- Drives one rubber track of a small robot from its gearbox shaft.
- Zero is the track's centre plane, outboard positive.
- Shaft: 3 mm hexagon across flats up to +3.5 mm, then a knurled 2 mm round end up to +6.7 mm. It comes from inboard, and the chassis side is at −13.5 mm. The wheel must stay on without tools or screws.
- Track: windows 3 mm long and 3.8 mm wide on the centre line, at 6.14 mm pitch. The band is 1.2 mm thick. Inner guide lugs, 1.4 mm high, stand in two rows 4.4 mm apart.
- A deck lies 20 mm above the shaft; the track's treads add 1.2 mm.
- Torque: 26 mN m running, 90 mN m with the track held.
- The track's outer edge is at +8 mm; nothing should pass it.
- 2,000 needed a year.

Sixteen teeth at this pitch put the middle of the band at 15.65 mm radius, so the tread is 30.1 mm across. With the track on, 2.5 mm remains under the deck.

The teeth are 2.5 mm long at the band, in 3 mm windows, and reach 17 mm radius, through the band. Even if one tooth took all 90 / 15.65 = 5.8 N, it would be lightly stressed, so moulded ABS is enough.

The shaft's two shapes do two jobs. A hexagon socket with 0.04 mm of grip takes the torque. Beyond it, a 1.98 mm round bore presses on the knurl and keeps the wheel on. A round lead-in finds the shaft first. The hub ends at +7.8 mm, inside the track's edge.

The web lies in the track's plane. A 3.6 mm ridge guides the lugs with 0.4 mm on each side. Two bosses for crank pins stand 6.5 mm from the axis.

The part in FreeCAD (millimetres):

```python
"""Sprocket."""

import math
import FreeCAD as App
import Part
from FreeCAD import Vector

DRAFT = 0.6
TRACK_X = 43.5
WHEEL_W, RIDGE_W, RIM_T, WEB_T = 10, 3.6, 1.1, 1.4
BIG_TREAD_D, BIG_RIM_D = 30.1, 27
SLEEVE_D = 5.6
SLEEVE_X = 30.2
STUB_D, STUB_L, KNURL_GRIP = 2, 3.2, 0.02  # the shaft's knurled end
LEAD_IN = 0.3
SPROCKET_TEETH, TOOTH_R, TOOTH_T = 16, 17, 2.4
CRANK_R, CRANK_D, CRANK_HOLE, CRANK_H = 6.5, 5, 2.6, 3.6
HEX_AF, HEX_IN, HEX_L, HEX_GRIP = 3, 1.2, 49, 0.04  # 3 mm hexagon, 49 mm long with its knurled end; it starts 1.2 mm from the vehicle's middle


def row(count, pitch, x=0, y=0):
    """Pin places along X, about (x, y)."""
    return [(x + pitch * (k - (count - 1) / 2), y) for k in range(count)]


def placed(points, x, y, turn=0):
    """Points of a part that stands at (x, y), turned about Z."""
    c, s = math.cos(math.radians(turn)), math.sin(math.radians(turn))
    return [(x + c * u - s * v, y + s * u + c * v) for u, v in points]


def section(*points):
    """Half section (radius, height) of a round piece; a third number rounds that corner."""
    corners = [Vector(point[0], 0, point[1]) for point in points]
    ends, arcs = [], []
    for k, point in enumerate(points):
        corner = corners[k]
        if len(point) == 2:
            ends.append((corner, corner))
            arcs.append([])
            continue
        radius = point[2]
        before = (corners[k - 1] - corner).normalize()
        after = (corners[(k + 1) % len(corners)] - corner).normalize()
        half = before.getAngle(after) / 2
        reach = radius / math.tan(half)
        middle = corner + (before + after).normalize() * (radius / math.sin(half) - radius)
        start, end = corner + before * reach, corner + after * reach
        ends.append((start, end))
        arcs.append([Part.Arc(start, middle, end).toShape()])
    edges = []
    for k in range(len(ends)):
        edges.append(Part.LineSegment(ends[k - 1][1], ends[k][0]).toShape())
        edges += arcs[k]
    return Part.Face(Part.Wire(edges))


def revolved(face):
    """A half section turned about Z."""
    return face.revolve(Vector(0, 0, 0), Vector(0, 0, 1), 360)


def hexagon(af, z=0):
    """A hexagon at the height z, with a flat toward +Y."""
    corner_r = af / 2 / math.cos(math.radians(30))
    points = [Vector(corner_r * math.cos(math.radians(60 * k)), corner_r * math.sin(math.radians(60 * k)), z) for k in range(6)]
    return Part.Face(Part.makePolygon(points + points[:1]))


SLEEVE_END = SLEEVE_X - TRACK_X
RIM_DRAFT, ROOT_R = 0.15, 0.5


def tread(tread_d, rim_d):
    """Outside of a wheel, from the top of its ridge to the rim's edge."""
    r, ridge = rim_d / 2, tread_d / 2
    return [(ridge, 0), (ridge - 0.02, RIDGE_W / 2 - 0.2, 0.6), (r, RIDGE_W / 2), (r - RIM_DRAFT, WHEEL_W / 2, 0.4)]


def mirrored(points):
    """The same corners below z = 0, in the opposite order."""
    return [(x, -z, *radius) for x, z, *radius in points[::-1] if z]


def disc_wheel_section(middle):
    """Ridge, rim and central web of the sprocket, round the corners of a hub."""
    inside = BIG_RIM_D / 2 - RIM_T - RIM_DRAFT
    half = [*tread(BIG_TREAD_D, BIG_RIM_D), (inside, WHEEL_W / 2), (inside - RIM_DRAFT, WEB_T / 2, ROOT_R)]
    return section(*half, *middle, *mirrored(half))


SOCKET_END, SOCKET_START = HEX_IN + HEX_L - STUB_L - TRACK_X, -3

mouth, floor, r, bore = SLEEVE_END + 2, SOCKET_END + STUB_L + 0.2, SLEEVE_D / 2, (STUB_D - KNURL_GRIP) / 2
boss = revolved(section((0, 0), (CRANK_D / 2 + 0.7, 0), (CRANK_D / 2 + 0.7, WEB_T / 2), (CRANK_D / 2, WEB_T / 2, ROOT_R), (CRANK_D / 2 - 0.05, CRANK_H, 0.3), (0, CRANK_H)))
wheel = revolved(disc_wheel_section([(r + 0.15, WEB_T / 2, ROOT_R), (r - 0.15, floor + 0.9, 0.9), (0, floor + 0.9), (0, mouth), (r, mouth), (r + 0.15, -WEB_T / 2, ROOT_R)]))

outline = [(BIG_TREAD_D / 2 - 1, -1.3), (BIG_TREAD_D / 2 + 0.5, -1.25), (TOOTH_R - 0.4, -0.8), (TOOTH_R, -0.4),
           (TOOTH_R, 0.4), (TOOTH_R - 0.4, 0.8), (BIG_TREAD_D / 2 + 0.5, 1.25), (BIG_TREAD_D / 2 - 1, 1.3)]
points = [Vector(x, y, -TOOTH_T / 2) for x, y in outline]
tooth = Part.Face(Part.makePolygon(points + points[:1])).extrude(Vector(0, 0, TOOTH_T))
teeth = [tooth.rotated(Vector(0, 0, 0), Vector(0, 0, 1), 360 / SPROCKET_TEETH * k) for k in range(SPROCKET_TEETH)]
wheel = wheel.fuse(teeth).removeSplitter()

# two crank-pin bosses
pins = placed(row(2, 2 * CRANK_R), 0, 0, 35)
wheel = wheel.fuse([boss.translated(Vector(x, y, 0)) for x, y in pins]).removeSplitter()
depth = CRANK_H + WEB_T / 2
hole_end = CRANK_HOLE / 2 - depth * math.tan(math.radians(DRAFT))
wheel = wheel.cut([Part.makeCone(hole_end, CRANK_HOLE / 2, depth, Vector(x, y, -WEB_T / 2)) for x, y in pins])

# socket with a round lead-in: the shaft's 3 mm hexagon drives, and its knurled end holds the sprocket on
wheel = wheel.cut(hexagon(HEX_AF - HEX_GRIP, SOCKET_START).extrude(Vector(0, 0, SOCKET_END - SOCKET_START)))
wheel = wheel.cut(revolved(section((0, mouth), (1.95, mouth), (1.8, SOCKET_START), (1.3, SOCKET_START + 0.5), (bore + 0.2, SOCKET_END), (bore, SOCKET_END + LEAD_IN), (bore, floor), (0, floor))))

result = wheel.removeSplitter()
Part.show(result)
```
